- It closes seven live ports of a power outlet until a plug's guide blade opens them.
- Datum: outlet centre, h from the pocket's floor.
- Pocket: 50 × 66 mm. Ceiling at h = 3.5, but 1.9 up to 1.2 mm around the ports. Bosses of 5.5 mm stand at x = −20.5 and 19.5, y = 0, and snap tabs' roots beyond x = ±21, from about y = ±7 to ±23. Ribs beside the spring start at x = 13.4 and stop its seat after 7.5 mm of travel toward +x.
- Power ports: 5 × 9 mm at x = 0, y = ±7.5 and ±22.5. Control ports: 3 × 2.6 mm at x = −14, y = 0 and ±15.
- Blade: 7.5 × 2 mm, centred at x = −18.15, y = 31.15. Its chamfered tip leads the plug's contacts by 8 mm. It moves straight in through a 2.3 mm wide floor slot that runs from x = −22 to −5.6. The space below is clear to h = −7.5.
- Return spring: 3.2 mm outside, 2.5 mm inside, along x at y = 25.4, based on the +x wall. About 1.7 N shut, 4.1 N open.
- A 1 mm wire pushed with 1 N must not get in.
- 120,000 a year.

All seven ports can open together, so one sliding frame does the work of seven flaps. It is moulded in PBT-GF30 V0, which slides well and stays stiff in thin blades.

One blade, 7.8 mm wide, covers the power ports and one of 5.8 mm the control ports, each with 1.4 mm of overlap on both sides. The window between them is 7.2 mm wide; after 7.5 mm of travel it frees the 5 mm power ports with 1.1 mm on each side. The blades are 1.6 mm thick, to pass under the 1.9 mm ceiling.

A keel reaches down through the floor slot. Its ramp is 7.5 mm long over 9.5 mm of depth, so the plug's blade drives it at 38° and opens it by 7.4 mm, which leaves at least 1 mm free on each side of the power ports. These are clear after 6.4 mm; the plug's contacts are then still 1.4 mm above the shutter's blades, less what the tip's chamfer takes. Runners along both sides guide the frame, and tails lengthen it so that the push on the ramp doesn't tip it. A 2.2 mm tang holds the spring.

CAD program (build123d, mm):

```python
"""Shutter. A frame with one blade over the power ports and one over the bus ports. Its spring lies at the other end from its two tails, and squares it on the pocket's end wall.
Its origin lies on the blades' upper face, level with the spring."""

from math import radians, tan
from build123d import *

POLES, POLE_PITCH = 4, 15
DEEP_DRAFT = 0.6
SHALLOW_DRAFT = 2
SHUT_OFF = 3  # the draft of the keel's sides, in degrees
PLAY, ROOT_R, CORNER_R = 0.2, 0.4, 0.5  # the play of mouldings, and their radii at roots and in upright corners
WINDOW_R = 1
OUTLET_H = 12
FLOOR_T = 1.3
POCKET_L = 50
PORT_L, PORT_W = 5, 9
BUS_PORT_X = -14
BUS_PORT_L = 3
GUIDE_END = -22
GUIDE_Y = 31.15
GUIDE_W = 2.3
SCREEN_Y = 29.25
STROKE = 7.5
PORT_LAP = 1.4
BLADE_T = 1.6
RUNNER_Y, RUNNER_W = 30.75, 4
PORT_ROOM = 0.7  # the window reaches so far past the outer power ports
RAMP_H, KEEL_L, KEEL_TIP_L, KEEL_TIP_H = 9.5, 8.5, 1.2, 0.5  # the ramp is as long as the stroke, at 38 degrees to the plug's way
TANG_D, TANG_L, SPRING_Y, SPRING_SEAT_T = 2.2, 4, 25.4, 2
SPRING_D = 3.2
COVER_T = 3.2  # thickness of the outlet's cover, which helps to set the pocket's ceiling
SEAL_GAP = 2
POLE_YS = [((POLES - 1) / 2 - k) * POLE_PITCH for k in range(POLES)]
FLOOR_Z, LEDGE_Z = SEAL_GAP + FLOOR_T, OUTLET_H - COVER_T - SEAL_GAP
KEEL_X = GUIDE_END + PLAY
BLADE_L = PORT_L + 2 * PORT_LAP
SPRING_X = BLADE_L / 2 + SPRING_SEAT_T
POCKET_LEAN = (LEDGE_Z - FLOOR_Z) * tan(radians(DEEP_DRAFT))
FROM_TOP = (Align.CENTER, Align.MAX)
FROM_LEFT, FROM_RIGHT = (Align.MIN, Align.CENTER), (Align.MAX, Align.CENTER)


def level(z):
    """The plane at that height over the blades' upper face, which lies at h = 1.7."""
    return Plane.XY.offset(z)


def edges_at(builder, z):
    """The edges that lie flat at that height."""
    return builder.edges().filter_by(Plane.XY).filter_by_position(Axis.Z, z - 0.01, z + 0.01)


def keel_points():
    """Side view of the shutter's keel about the blade's upper face, from the top of its ramp round its tip."""
    tip = BLADE_T - RAMP_H
    return [(KEEL_X + STROKE, BLADE_T), (KEEL_X, tip), (KEEL_X, tip - KEEL_TIP_H), (KEEL_X + KEEL_TIP_L, tip - KEEL_TIP_H), (KEEL_X + KEEL_L, -BLADE_T), (KEEL_X + KEEL_L, BLADE_T)]


tail, front = POCKET_LEAN - POCKET_L / 2, POCKET_L / 2 - STROKE - ROOT_R
runners = [(KEEL_X + STROKE, RUNNER_Y), (tail, -RUNNER_Y)]
beside, between = SCREEN_Y - PLAY, -BUS_PORT_X - (BUS_PORT_L + BLADE_L) / 2 - PORT_LAP
with BuildPart() as shutter:
    with BuildSketch() as frame:
        for x, y in runners:
            with Locations((x, y)):
                RectangleRounded(front - x, RUNNER_W, CORNER_R, align=FROM_LEFT)
        with Locations((SPRING_X - SPRING_SEAT_T / 2, RUNNER_Y)):  # the spring's seat
            RectangleRounded(SPRING_SEAT_T, RUNNER_Y - SPRING_Y + SPRING_D / 2 + CORNER_R, CORNER_R, align=FROM_TOP)
    extrude(amount=BLADE_T, taper=SHALLOW_DRAFT)
    with BuildSketch():
        add(frame.sketch)
        Rectangle(BLADE_L, 2 * RUNNER_Y)
        with Locations((BLADE_L / 2, RUNNER_Y)):
            Rectangle(SPRING_SEAT_T, RUNNER_Y - SPRING_Y + SPRING_D / 2 + CORNER_R, align=FROM_TOP)
        with Locations((BUS_PORT_X, 0)):
            Rectangle(BUS_PORT_L + 2 * PORT_LAP, 2 * beside)
        with Locations((tail, beside - RUNNER_W / 2)):  # this tail passes beside the guide blade, and keeps the ramp from tipping the shutter
            RectangleRounded(-tail, RUNNER_W, CORNER_R, align=FROM_LEFT)
        with Locations((-BLADE_L / 2, 0)):  # the window between the blades frees all four power ports
            RectangleRounded(between, 2 * (POLE_YS[0] + PORT_ROOM) + PORT_W, WINDOW_R, align=FROM_RIGHT, mode=Mode.SUBTRACT)
    extrude(amount=-BLADE_T)
    fillet(edges_at(shutter, -BLADE_T), ROOT_R)  # rides over the ports' edges
    with BuildSketch(Plane.XZ.offset(-RUNNER_Y)):  # the plug's guide blade wedges it right open on the ramp of this keel
        Polygon(*keel_points(), align=None)
    keel = extrude(amount=GUIDE_W, both=True, mode=Mode.PRIVATE)
    with BuildSketch(level(BLADE_T)):
        with Locations((0, GUIDE_Y)):
            Rectangle(POCKET_L, GUIDE_W - PLAY)
    add(keel & extrude(amount=-RAMP_H - KEEL_TIP_H, taper=SHUT_OFF, mode=Mode.PRIVATE))
    with BuildSketch(Plane.YZ.offset(SPRING_X - PLAY)):
        with Locations((SPRING_Y, 0)):
            Circle(TANG_D / 2)
    extrude(amount=TANG_L)
    chamfer(shutter.edges(Select.LAST).filter_by(GeomType.CIRCLE).sort_by(Axis.X)[-1], 2 * PLAY)

result = shutter.part
```
